A 60 mm servo motor of 1.7 kg stands on the deck of the robot's elbow and drives a toothed belt down through it. Please design its mount.

Datum: the deck, below the motor's mounting face; x forward along the shaft, y left, z up. The shaft axis is at z 43.7, and the motor body lies behind x = 0. The motor has a 50 mm spigot, 3 mm high, and four M5 clearance holes on a 70 mm circle at 45°. The deck is 14 mm thick and has M5 threads right through it at x −42 and −22, y ±41.

The belt runs 23.5 mm in front of the mounting face and pulls straight down; allow 300 N. Its tension is set by moving the motor at least 1 mm up or down. The place is under a cover, dry. Quantity: 400 a year.

An upright face over a level deck calls for an angle. It is laser-cut from 4 mm S235 and bent once, with the foot running back under the motor.

The leg is 98 mm wide and 76 mm high. Its openings are upright slots: 50.5 × 53 mm for the spigot and 5.5 × 8 mm for the M5 screws. The motor can therefore move 1.5 mm either way to tension the belt, while the spigot slot keeps it central.

The foot's screws stand 82 mm apart, outside the 60 mm motor, so a key reaches them from above with the motor in place. The motor's underside is 13.7 mm above the deck and clears the foot.

The belt's 300 N at 23.5 mm bends the leg with 7 Nm. Across the lower slots about 63 mm of width is left, so the stress is some 42 MPa. Zinc plating keeps off rust.

The part in CadQuery (millimetres):

```python
"""Motor bracket. The J4 motor slides up in its slots to tension the belt."""

import cadquery as cq

ELBOW_RISE = 155
CLEAR = {3: 3.4, 4: 4.5, 5: 5.5, 6: 6.6, 8: 9, 10: 11, 16: 18}
MOTOR_CIRCLE = 70
ELBOW_DECK = 248
J4_CENTRES = 136.7
BRACKET_THICK = 4

J4_BRACKET_HOLES = [(x, y) for x in (-42, -22) for y in (-41, 41)]
J4_MOTOR_RISE, J4_BRACKET_SIZE = ELBOW_RISE + J4_CENTRES - ELBOW_DECK, (52, 98, 76)

foot, width, leg = J4_BRACKET_SIZE
face = cq.Workplane("YZ", origin=(0, 0, J4_MOTOR_RISE))

# An angle in x and z: the foot lies on z = 0 toward -x, the leg rises from x = 0 to the thickness.
bracket = (
    cq.Workplane("XZ")
    .polyline([
        (-foot, 0),
        (BRACKET_THICK, 0),
        (BRACKET_THICK, leg),
        (0, leg),
        (0, BRACKET_THICK),
        (-foot, BRACKET_THICK),
    ])
    .close()
    .extrude(width / 2, both=True)
    .edges(cq.selectors.NearestToPointSelector((0, 0, BRACKET_THICK)))
    .fillet(BRACKET_THICK)
    .edges(cq.selectors.NearestToPointSelector((BRACKET_THICK, 0, 0)))
    .fillet(2 * BRACKET_THICK)
)

# Upright slots for the motor's spigot and its bolts
spigot_slot = face.slot2D(53, 50.5, 90).extrude(BRACKET_THICK)
bolt_slots = (
    face.polarArray(MOTOR_CIRCLE / 2, 45, 360, 4, rotate=False)
    .slot2D(8, CLEAR[5], 90)
    .extrude(BRACKET_THICK)
)
foot_holes = (
    cq.Workplane("XY")
    .pushPoints(J4_BRACKET_HOLES)
    .circle(CLEAR[5] / 2)
    .extrude(BRACKET_THICK)
)

result = bracket.cut(spigot_slot).cut(bolt_slots).cut(foot_holes)
```
